A bar ties together the three contact levers of a 12 kV switch. This part carries the bar's left end on the operating shaft, and bars the earthing switch while the contacts are closed.

Angles count from horizontal-front, upward; mm.

- Operating shaft: 25 diameter, turning independently of the part.
- Tie bar: 20 diameter, at radius 53. It stands at −124° with contacts open and −67° closed, and its end must not lag.
- Earthing shaft: 105 below. Its cam, 12 thick and in the same plane, has a tip of radius 10 at radius 46, which swings from 35.5° to 97.5° to earth. There a catch holds the earthing shaft against 250 N·m, so that the levers can't push the cam back.
- Closed contacts must stop the cam within 2°, against 200 N·m, without being pushed open. An earthed cam must keep the contacts open.
- Room: 13 along the shaft; mounting face 64 behind its axis, with the frame's 3 mm flange in front of it, which leaves 61.
- 1,200 a year, for 1,000 operations in dusty indoor air.

One plate does both jobs: an arm from shaft to tie bar, widened beyond the bar into a rim. It is laser cut from 10 mm S355, with finished bores, and zinc plated. Ten millimetres leaves 3 mm of free room along the shaft.

The rim is an arc of radius 76 mm about the operating shaft. The cam's push therefore runs through the shaft's axis and can't turn the levers. It amounts to 200 N·m / 45.2 mm = 4.4 kN, or 18 MPa on the 25 x 10 mm bearing area. The gap to the resting cam is 0.8 mm, which it takes up in 1°.

The rim reaches 17° to each side of the arm. With the contacts open and the cam swung in, 1.6 mm remains between them, so the levers can hardly start to close. At 19° they would collide.

The shaft runs in a 25.2 mm bore. A 4 mm cross pin locks the tie bar in its 20 mm bore, so the bar's end can lag only by twisting.

The model, in FreeCAD:

```python
"""Tie crank. Rides on the shaft and is pinned to the tie bar's far end, which then can't lag without twisting. Unless the contacts are open, its rim bars the blocking cam."""

import math
import FreeCAD as App
import Part
from FreeCAD import Vector

X = Vector(1, 0, 0)


def polar(radius, angle, centre=Vector(0, 0, 0)):
    """(y, z) at a radius and an angle about a shaft."""
    return centre + Vector(0, -radius * math.cos(math.radians(angle)), radius * math.sin(math.radians(angle)))


SHAFT_BORE = 25.2
TIE_R = 53
TIE_ANGLE = -124
TIE_D = 20
TIE = polar(TIE_R, TIE_ANGLE)
TIE_PIN_D = 4
TIE_CRANK_T = 10
RIM_R = 76
RIM_HALF = 17


def plate(edges):
    """A plate of the crank's thickness, centred on x = 0."""
    face = Part.Face(Part.Wire(edges))
    return face.translated(X * (-TIE_CRANK_T / 2)).extrude(X * TIE_CRANK_T)


def web(r, s):
    """Round eyes about the shaft and the tie bar, and the web between their tangents."""
    lean = math.degrees(math.acos((r - s) / TIE_R))
    start, end = TIE_ANGLE - lean, TIE_ANGLE + lean
    return plate([
        Part.Arc(polar(r, end), polar(r, TIE_ANGLE + 180), polar(r, start)).toShape(),
        Part.makeLine(polar(r, start), polar(s, start, TIE)),
        Part.Arc(polar(s, start, TIE), polar(s, TIE_ANGLE, TIE), polar(s, end, TIE)).toShape(),
        Part.makeLine(polar(s, end, TIE), polar(r, end)),
    ])


def sector(radius, start, end, corner=3):
    """A fan about a shaft, with rounded outer corners."""
    inner = radius - corner
    turn = math.degrees(math.asin(corner / inner))
    straight = math.sqrt(inner**2 - corner**2)
    first = polar(inner, start + turn)
    last = polar(inner, end - turn)
    return plate([
        Part.makeLine(Vector(0, 0, 0), polar(straight, start)),
        Part.Arc(polar(straight, start), polar(corner, start - (90 - turn) / 2, first), polar(radius, start + turn)).toShape(),
        Part.Arc(polar(radius, start + turn), polar(radius, (start + end) / 2), polar(radius, end - turn)).toShape(),
        Part.Arc(polar(radius, end - turn), polar(corner, end + (90 - turn) / 2, last), polar(straight, end)).toShape(),
        Part.makeLine(polar(straight, end), Vector(0, 0, 0)),
    ])


def bore(d, centre):
    """Hole right through, parallel to the shafts."""
    return Part.makeCylinder(d / 2, 2 * TIE_CRANK_T, centre - X * TIE_CRANK_T, X)


def cross_hole(d, centre, angle=0, reach=30):
    """A hole across the tie bar's axis."""
    return Part.makeCylinder(d / 2, 2 * reach, polar(reach, angle, centre), polar(-1, angle))


crank = web(21, 15).fuse(sector(RIM_R, TIE_ANGLE - RIM_HALF, TIE_ANGLE + RIM_HALF)).removeSplitter()
crank = crank.cut(bore(SHAFT_BORE, Vector(0, 0, 0)))
crank = crank.cut(bore(TIE_D, TIE))
crank = crank.cut(cross_hole(TIE_PIN_D, TIE, TIE_ANGLE + 90))

result = crank
Part.show(result)
```
